A slat on a model aircraft's wing swings forward and down on arms pivoted under the wing. This is an arm without a servo link. Positions are (aft, up) from the point on the wing's flat underside above the pivot, with the slat shut.

- Pivot: M3 screw at (0, -20), in a fork whose slot is 2.4 mm wide and whose roof is at height -4, reaching 21 fore and aft.
- Slat: glued to a 6 mm rod at (-55, 10). The arm enters it through a slot 2.25 wide.
- Fixed wing: its nose reaches 36 ahead of the pivot; the arm passes below and in front.
- Travel: 33°, and the arm itself must stop there against the fork's roof, 14 aft of the pivot.
- Load: up to 30 N at the rod, square to the arm, against the stop.
- Outdoors; 240 a year.

The fork and the slat leave room for a flat plate about 2 mm thick. Phenolic laminate is stiff at that thickness, shrugs off damp and is milled from sheet, since a laser would char its edges and give off harmful fumes; both holes are drilled in one jig so that all arms match.

From the pivot the arm runs forward to a knee at (-48, -8), ahead of the fixed nose, and then up to the rod. A straight arm would cut through the wing. Both lengths are 9 mm wide, with 11 mm eyes round the holes.

Behind the pivot a heel, 11 mm wide, points aft. After 33° its round end meets the fork's roof 14 mm aft of the pivot, so the stop needs no extra piece.

The load gives 30 x 63 = 1,890 N mm at the pivot. Just outside the eye that is about 1,700 / 27 = 63 MPa, and the laminate bears some 100.

The holes are 3.1 mm for the screw and 6.1 for the glued rod.

The model, in CadQuery:

```python
"""Slat arm."""

import math

import cadquery as cq

BOND = 0.1  # glue line
SLAT_PIVOT_Z = -20
SLAT_RANGE = 33
COVE_R = 36
CARRIER_D, CARRIER_V, CARRIER_Z = 6, -55, 10
BRACKET_ROOF = -4
HEEL_V, HEEL_D = 14, 11  # where the heel meets the fork's roof, with the slat open; its width
HORN_T = 2


def slot(start, end, width):
    dv, dz = end[0] - start[0], end[1] - start[1]
    return (
        cq.Workplane("YZ")
        .center((start[0] + end[0]) / 2, (start[1] + end[1]) / 2)
        .slot2D(math.hypot(dv, dz) + width, width, math.degrees(math.atan2(dz, dv)))
        .extrude(HORN_T / 2, both=True)
    )


SLAT_ARM_HOLES = ((0, SLAT_PIVOT_Z, 3.1), (CARRIER_V, CARRIER_Z, CARRIER_D + BOND))

pivot, eye = (hole[:2] for hole in SLAT_ARM_HOLES)
knee = (-COVE_R - 12, -8)
heel_z = BRACKET_ROOF - HEEL_D / 2 - SLAT_PIVOT_Z
swing = math.radians(-SLAT_RANGE)
heel = (
    pivot[0] + HEEL_V * math.cos(swing) - heel_z * math.sin(swing),
    pivot[1] + HEEL_V * math.sin(swing) + heel_z * math.cos(swing),
)

arm = slot(pivot, heel, HEEL_D).union(slot(pivot, knee, 9)).union(slot(knee, eye, 9))
arm = arm.union(cq.Workplane("YZ").center(*eye).circle(5.5).extrude(HORN_T / 2, both=True))
for v, z, diameter in SLAT_ARM_HOLES:
    arm = arm.cut(cq.Workplane("YZ").center(v, z).circle(diameter / 2).extrude(HORN_T, both=True))

result = arm
```
